- Pushes rivets out of bicycle chains, following each one through the plates' holes. Rivets are up to 3.65 mm across and hard.
- Held in the tip of a toughened steel screw. From the tip, its seat is 3.3 mm for 7.5 mm, 3.1 mm to a depth of 8, then a 118° drill cone.
- At full travel the screw's tip stops 9.2 mm short of the anvil's face. The pin must pass that face; the slot behind it is 4.2 mm wide and 7 mm deep.
- Thrust: 2.5 kN along the axis, with the tip turning on the rivet.
- It must not drop out when the screw is backed off.
- Oil and damp. 100,000 a year.

The tip rubs on hard rivets, so I choose 100Cr6 bearing steel, cut and pointed from drawn wire, hardened, tumbled, blackened and oiled. Nothing is ground.

At 3.3 mm across it follows a 3.65 mm rivet through the plates. Thrust gives 2,500/8.55 = 290 MPa in the shank, and 380 MPa on the end face, which a 0.2 mm chamfer reduces to 2.9 mm. It stands out 10 mm and so passes the anvil's face by 0.8 mm.

The tail is pointed to match the drill cone and bears on it between 1 and 2.8 mm diameter, at about 465 MPa. The press fit therefore carries no thrust and only keeps the pin in. For that, a 4 mm straight knurl, 3.4 mm over its crests, cuts its own grooves in the softer seat. The first 2 mm inside the seat are plain, and a 1 mm taper leads the tail in.

CAD program (FreeCAD, mm):

```python
"""Push pin. Its axis is Z, with the working end down; the knurl is a plain band"""

from math import radians, tan
import FreeCAD as App
import Part
from FreeCAD import Vector

DRILL_POINT = 118
SEAT_D = 3.3
SEAT_DRILL = 3.1
SEAT_DEPTH = 8
PIN_D, PIN_OUT, PIN_CHAMFER = SEAT_D, 10, 0.2
KNURL_D, KNURL_Z, KNURL_L = 3.4, 2, 4  # the crests of a fine straight knurl, which cut their own grooves in the seat
PIN_LEAD, PIN_LEAD_D, PIN_END_D = 1, 2.8, 1  # its tail is pointed to bear on the seat's floor


def slope(degrees):
    return tan(radians(degrees))


def seat_floor(d):
    """How deep the drill's cone lies in the screw's tip at diameter d."""
    return SEAT_DEPTH + (SEAT_DRILL - d) / 2 / slope(DRILL_POINT / 2)


def pin_profile():
    """The pin's outline as (r, z), from its working end to its tail."""
    r, lead_end, end = PIN_D / 2, seat_floor(PIN_LEAD_D), seat_floor(PIN_END_D)
    return [(0, -PIN_OUT), (r - PIN_CHAMFER, -PIN_OUT), (r, PIN_CHAMFER - PIN_OUT), (r, lead_end - PIN_LEAD), (PIN_LEAD_D / 2, lead_end),
            (PIN_END_D / 2, end), (0, end)]


knurl = Part.makeCylinder(KNURL_D / 2, KNURL_L, Vector(0, 0, KNURL_Z))
points = [Vector(r, 0, z) for r, z in pin_profile()]
outline = Part.Face(Part.makePolygon(points + points[:1]))
pin = outline.revolve(Vector(0, 0, 0), Vector(0, 0, 1), 360).fuse(knurl).removeSplitter()

result = pin
Part.show(result)
```
